The left side of a robot's wrist fork carries a toothed belt that must be kept from spatter and fingers. Positions are forward of the wrist's bending axis and up. The fork's flat side is rounded by 50 mm about (0, 0) and about (−385, −54); below, these are joined by a bulge of radius 300 about (−280, 196), above by a hollow of radius 300 about (−255, 290). M4 threads lie at (−428, −42), (−322, −99), (−219, −93), (−125, −73), (−35, −54), (45, 0), (−45, 34), (−142, 5), (−239, −15) and (−342, −11). Pulleys 36 mm across, at (0, 0) and (−280, −66), stand 13.5 mm proud of that side. The wrist enters narrow fixtures, so height counts. 1,500 a year.

Height decides the shape. The pulleys need 13.5 mm; I add 1 mm of clearance and a 3.5 mm wall, so the cover stands 18 mm high.

It is a shallow tray, 485 mm long, that follows the fork's side. Gravity die casting in A356 gives the curved outline with a thin wall, at a volume that repays the mould. The sides have 2° of draft, and the outer edge is rounded by 5.5 mm to slide past clamps.

Screws through the full height would have to be long, or their heads would stand proud. Instead, ten notches in the rim go down to lugs 4 mm thick, where short M4 screws sit within the outline and can be reached from outside. The wall is led round each notch on the inside, so the belt's room stays closed. The seat is faced, and the holes are drilled in a jig.

The part in FreeCAD (millimetres):

```python
"""Left cheek cover. x is forward, y to the left and z up; the wrist's bending axis is at x = 970, z = 0, and the fork's flat side at y = 74."""

import math
import FreeCAD as App
import Part
from FreeCAD import Vector


def polar(radius, angle, about=(0, 0)):
    return about[0] + radius * math.cos(math.radians(angle)), about[1] + radius * math.sin(math.radians(angle))


def grown(discs, by):
    return [(u, v, r + by) for u, v, r in discs]


def band(discs):
    """For each disc: where the outline meets it, the middle of its arc, and where it leaves."""
    leaves = [math.degrees(math.atan2(b[1] - a[1], b[0] - a[0]) - math.acos((a[2] - b[2]) / math.dist(a[:2], b[:2])))
              for a, b in zip(discs, discs[1:] + discs[:1])]
    arcs = []
    for (u, v, r), start, end in zip(discs, leaves[-1:] + leaves[:-1], leaves):
        wrap = (end - start) % 360 if r > 0 else -((start - end) % 360)
        arcs.append([polar(r, start + wrap * share, (u, v)) for share in (0, 0.5, 1)])
    return arcs


CLEAR = {4: 4.5}  # ISO 273, medium
COVER_DRAFT = 2
CAST_STOCK = 2.5
FOREARM = 970
B_AXIS = (FOREARM, 0)
CHEEK = [(585, -54, 50), (690, 196, 300), (*B_AXIS, 50), (715, 290, -300)]
CHEEK_OUT = 74
COVER_H = 18
COVER_WALL = 3.5
COVER_SPOTS = (polar(45, 165, CHEEK[0][:2]), (648, -99), polar(295, -78, CHEEK[1][:2]), (845, -73), (935, -54), polar(45, 0, B_AXIS),
               (925, 34), (828, 5), polar(305, -87, CHEEK[3][:2]), (628, -11))
COVER_LUG = 4
Y = Vector(0, 1, 0)


def spot(level, u=0, v=0):
    return Vector(u, level, v)


def outline(level, discs):
    arcs, edges = [[spot(level, *p) for p in arc] for arc in band(discs)], []
    for arc, following in zip(arcs, arcs[1:] + arcs[:1]):
        edges += [Part.Arc(*arc).toShape(), Part.LineSegment(arc[2], following[0]).toShape()]
    return Part.Wire(edges)


def rim(solid, level):
    """The edges of a solid that lie at a level."""
    return [e for e in solid.Edges if all(abs(v.Y - level) < 1e-4 for v in e.Vertexes)]


def narrowing(height):
    return abs(height) * math.tan(math.radians(COVER_DRAFT))


def slab(start, end, discs):
    """An outline extruded from start to end; it narrows by the draft."""
    top = grown(discs, -narrowing(end - start))
    return Part.makeLoft([outline(start, discs), outline(end, top)], True, True)


def nearest_mouth(at):
    """The point just outside the cover that is nearest to a screw."""
    point = outline(0, grown(CHEEK, 4)).distToShape(Part.Vertex(spot(0, *at)))[1][0][0]
    return point.x, point.z


def boss_disc(level, at, radius):
    """A disc round a screw, with the circle's seam toward the outside of the cover."""
    mouth = nearest_mouth(at)
    angle = math.degrees(math.atan2(mouth[1] - at[1], mouth[0] - at[0]))
    circle = Part.makeCircle(radius, spot(level, *at), Y).rotated(spot(level, *at), -Y, angle)
    return Part.Face(Part.Wire([circle]))


def cover_shell(seat, top, discs, wall, edge, spots, boss):
    """A drafted cast cover with a blended boss round each screw."""
    blend = 3.8
    rim_level, ceiling = seat - CAST_STOCK, top - wall
    floor = Part.Face(outline(rim_level, grown(discs, -wall - blend)))
    floor = floor.cut([boss_disc(rim_level, at, boss / 2 + blend) for at in spots])
    floor = max(floor.Faces, key=lambda f: f.Area).OuterWire
    height = ceiling - rim_level
    low = floor.makeOffset2D(blend).Wires[0]
    high = floor.makeOffset2D(blend - narrowing(height)).Wires[0].translated(spot(height))
    room = Part.makeLoft([low, high], True, True)
    room = room.makeFillet(1.6, rim(room, ceiling))
    cover = slab(seat, top, discs)
    cover = cover.makeFillet(edge, rim(cover, top))
    return cover.cut(room)


def cheek_cover_casting():
    cover = cover_shell(CHEEK_OUT, CHEEK_OUT + COVER_H, CHEEK, COVER_WALL, 5.5, COVER_SPOTS, 17)
    for at in COVER_SPOTS:  # notches for the screw heads
        notch = slab(CHEEK_OUT + COVER_H + 1, CHEEK_OUT + COVER_LUG, [(*at, 5.5), (*nearest_mouth(at), 7)])
        cover = cover.cut(notch)
    return cover


def make_left_cheek_cover():
    cover = cheek_cover_casting()
    for at in COVER_SPOTS:
        cover = cover.cut(Part.makeCylinder(CLEAR[4] / 2, COVER_LUG, spot(CHEEK_OUT, *at), Y))
    return cover


result = make_left_cheek_cover()
Part.show(result)
```
